A long rocker in a robot's shoulder drive swings on a fixed stub at the top of each side cheek. That stub is the part to design.

- Cheek: aluminium, 29 mm thick, and may be bored and drilled. Round the pivot it ends at a radius of 32 mm, and its inner edge has a 4 mm bevel.
- Rocker bearing: double-row, 20 × 42 × 16 mm. Its near face is 11 mm from the cheek's inner face. Its inner ring is 30.75 mm across.
- A 25 mm cap with an M6 countersunk screw clamps the inner ring from the far end.
- Radial load: 4.8 kN in an emergency stop.
- On the cheek's outer side, a cover's edge runs 22 mm below the pivot.
- At assembly the rocker already carries the stub, and the cheek is then slid over it.
- 600 a year.

Since the cheek comes last, the post has a flange that slips into a bore in the cheek's inner face and is screwed from outside. The flange is 52 mm across and 10 thick. It takes the side load in its bore and leaves 6 mm of cheek round it, which the bevel thins to 2 mm at the inner face.

Three M5 screws on a 42 mm circle hold it. The fourth place, straight down, would put a screw head under the cover's edge.

The load acts 19 mm from the cheek. At the 30 mm root that is 91 N m and 34 N/mm². At the 20 mm journal it is 38 N m and about 50 N/mm². 7075 bears both with a good margin for repeated stops, and gives strong threads in a 10 mm flange.

The last millimetre before the bearing narrows to 25 mm, so only the inner ring is touched. The journal is 15.7 mm long, 0.3 shorter than the bearing, so that the cap clamps the ring. It is turned from bar, then drilled and tapped.

The model, in FreeCAD:

```python
"""Ear post. Z = 0 is the cheek's inner face; Z runs toward the rocker, and Y up."""

import math
import FreeCAD as App
import Part
from FreeCAD import Vector

CLEARANCE = {3: 3.4, 4: 4.5, 5: 5.5, 6: 6.6, 8: 9}
LEAD_IN = 0.5
SLIP = 0.02
ROCKER_BEARING = (20, 42, 16)  # 3004, two rows; the shoulder's brake puts up to 4.8 kN on it
CHEEK_X = 97
EAR_POST_D = 30
EAR_FLANGE = (52, 10)
EAR_PCD = 42
LINK_T = 10
GAP = 1
CRANK_X = 45
COUPLER_X = CRANK_X + LINK_T + GAP
ROCKER_X = COUPLER_X + LINK_T + GAP
ROCKER_EYE_T = 19
BEARING_CAP = (25, 4)


def polar(radius, angle, centre=(0, 0)):
    return (centre[0] + radius * math.cos(math.radians(angle)), centre[1] + radius * math.sin(math.radians(angle)))


def ring(diameter, count, start=0):
    return [polar(diameter / 2, start + 360 * k / count) for k in range(count)]


EAR_SCREWS = ring(EAR_PCD, 4)[:3]


def spun(profile):
    """The solid that a profile (radius, z) sweeps about Z."""
    points = [Vector(r, 0, z) for r, z in profile]
    face = Part.Face(Part.makePolygon(points + points[:1]))
    return face.revolve(Vector(0, 0, 0), Vector(0, 0, 1), 360)


def stepped(*steps, lead=LEAD_IN):
    """The profile of a shaft, from z and diameter in turn: z0, d, z1, d, z2 ... Both ends are chamfered."""
    zs, rs = steps[::2], [d / 2 for d in steps[1::2]]
    skin = [p for r, z0, z1 in zip(rs, zs, zs[1:]) for p in ((r, z0), (r, z1))]
    return [(0, zs[0]), (rs[0] - lead, zs[0]), (rs[0], zs[0] + lead), *skin[1:-1], (rs[-1], zs[-1] - lead), (rs[-1] - lead, zs[-1]), (0, zs[-1])]


def holes(shape, z, points, diameter, depth):
    """Plain holes; one of a screw's own diameter is tapped."""
    for x, y in points:
        shape = shape.cut(Part.makeCylinder(diameter / 2, depth, Vector(x, y, z - depth)))
    return shape


MIDDLE = [(0, 0)]

length, (diameter, thick) = CHEEK_X - ROCKER_X - ROCKER_EYE_T, EAR_FLANGE
end = length + ROCKER_BEARING[2] - 0.3
post = spun(stepped(-thick, diameter - 2 * SLIP, 0, EAR_POST_D, length - 1, BEARING_CAP[0], length, ROCKER_BEARING[0] - SLIP, end))
post = holes(post, end, MIDDLE, 6, 24)
post = holes(post, end, MIDDLE, CLEARANCE[6], 9)
post = holes(post, 0, EAR_SCREWS, 5, thick)

result = post
Part.show(result)
```
